At the end of each load leg of a pallet stacker, two rollers sit in a rocking bogie. This is its side member, one on each side of the rollers.

Datum: the pivot axis, 40 mm above the floor, and the leg's centre plane.
- Pivot: a lined bush, 23 mm outside and 11 mm long, with a 30 mm flange, 0.75 mm thick, on the outer face.
- Roller axles: 52 mm before and behind the pivot, 20 mm in diameter, ends tapped M10 and lying 40 mm from the centre plane.
- Rollers: 80 mm in diameter, faces 35 mm from the centre plane.
- The leg's cheek stands 52 mm from the centre plane. Leave at least 2 mm for shims.
- Load: 3.9 kN at the pivot, shared equally by the axles.
- Rocks ±5.5° over sills; nothing may touch the floor.
- Dry indoor floors; 1200 a year.

Between roller and cheek there are 17 mm, and shims and running gaps need some of it. A 12 mm plate from 37 to 49 mm off the centre plane leaves 2 mm to the rollers and 3 mm to the cheek. The bush's flange takes 0.75 mm of the 3 mm, so 2.25 mm remain for shims.

It is laser-cut from S355 as a slot shape, 150 x 46 mm, which keeps it 17 mm off the floor when level. Bending at the bush hole is 1.95 kN x 52 mm / 3700 mm³ = 27 MPa.

Each axle end sits in a recess 20.1 mm wide and 3 mm deep, so the roller load passes through the axle's rim and not through its screw. The M10 screws are countersunk from outside, because a standing head would hit the cheek. Bush seat and recesses are milled in one set-up, to keep the axles parallel to the pivot. The finish is zinc plating.

The part in OpenSCAD (millimetres):

```openscad
// Bogie plate.
//
// The origin is on the pivot axis, at the plate's inner face, 37 mm from the leg's centre plane.
// x runs along the leg, z outward to the cheek.

$fn = 96;
eps = 0.01;

CLEAR_M10 = 11;
BOGIE_HALF = 52;
BOGIE_H = 46;
BOGIE_T = 12;
AXLE_RECESS = 3;
AXLE_SEAT_D = 20.1;
PIVOT_BUSH_D = 23;

AXLES = [[BOGIE_HALF, 0], [-BOGIE_HALF, 0]];

// Hole for an ISO 10642 screw, down from the head's face at z = 0.
module countersink(d, clear, depth) {
    head_r = 1.12 * d;
    sink = head_r - clear / 2;

    translate([0, 0, -depth - eps])
        cylinder(d = clear, h = depth + 2 * eps);
    translate([0, 0, -sink])
        cylinder(r1 = clear / 2, r2 = head_r + eps, h = sink + eps);
}

module plate() {
    difference() {
        linear_extrude(BOGIE_T)
            hull()
                for (p = AXLES)
                    translate(p) circle(d = BOGIE_H);

        translate([0, 0, -eps])
            cylinder(d = PIVOT_BUSH_D, h = BOGIE_T + 2 * eps);

        for (p = AXLES)
            translate(p) {
                translate([0, 0, -eps])
                    cylinder(d = AXLE_SEAT_D, h = AXLE_RECESS + eps);
                translate([0, 0, BOGIE_T])
                    countersink(10, CLEAR_M10, BOGIE_T);
            }
    }
}

plate();
```
